A metal clamp in two halves holds each 35 kV porcelain bushing down on a transformer's cover, and something must keep the metal off the glazed shoulder. About the bushing's axis, the shoulder is 160 mm across with its top edge rounded by 2 mm, the body above it is 128 mm, and the clamp's lip has a 134 mm bore and stops 1 mm above the shoulder. We need 450 a year, to be fitted after the porcelain has been fired with its sheds of up to 197 mm; they stand outdoors and carry the gasket's squeeze plus about 330 N of lift from the oil.

Hard metal on glaze would bear on a few high spots and could chip it. A layer of nitrile-bonded fibre gasket sheet gives a little there, yet is firm enough to hold the porcelain down at its set height; the clamp itself stands on feet of its own. It is cut 1 mm thick, which fills the gap under the lip.

Pressboard would cushion the glaze too, but it does not suit the weather. Rain runs down the body into the 3 mm gap inside the lip and stands against the ring's edge; the board would swell, soften and in time rot, and the gasket would lose squeeze. The fibre sheet stands the wet and can still be twisted open. The model gives only the ring's shape, so a comment beside the thickness names the sheet.

The ring covers only the area that is pressed. Its outside is 156 mm, where the flat of the shoulder ends and the 2 mm rounding begins. Its bore is 134 mm, level with the clamp's lip. That gives about 5,000 mm², so the oil's 330 N adds less than 0.1 MPa.

A closed ring could not get past the 197 mm sheds above or the shoulder below. This one has a 1 mm slit. At 1 mm thick it can be twisted open, passed round the 128 mm body and laid on the shoulder.

The part in build123d (millimetres):

```python
"""HV cushion."""

from build123d import *

LIP_PLAY = 3
CUSHION_SLIT = 1
STEM_SEAL = 4
HV_CAP_H = 38
CUSHION_T = 1  # nitrile-bonded fibre gasket sheet; pressboard would rot in the rain
SHOULDER_ROUND = 2
HV = dict(
    body=128, shoulder=160, tail=78, tail_l=165, grooves=5, bore=44, neck=55, top=470, metal_cap=STEM_SEAL + HV_CAP_H, stem_top=596,
    sheds=13, shed_from=85, shed_pitch=29.5, shed_d=(197, 174), shed_root=11, droop=12, hole=82, circle=186, studs=6, clamp=214,
)


def ring(outer, inner, length):
    with BuildPart() as part:
        with BuildSketch():
            Circle(outer / 2)
            if inner:
                Circle(inner / 2, mode=Mode.SUBTRACT)
        extrude(amount=length)
    return part.part


kind = HV

with BuildPart() as part:
    add(ring(kind["shoulder"] - 2 * SHOULDER_ROUND, kind["body"] + 2 * LIP_PLAY, CUSHION_T))
    Box(kind["shoulder"], CUSHION_SLIT, CUSHION_T, align=(Align.MIN, Align.CENTER, Align.MIN), mode=Mode.SUBTRACT)

result = part.part
```
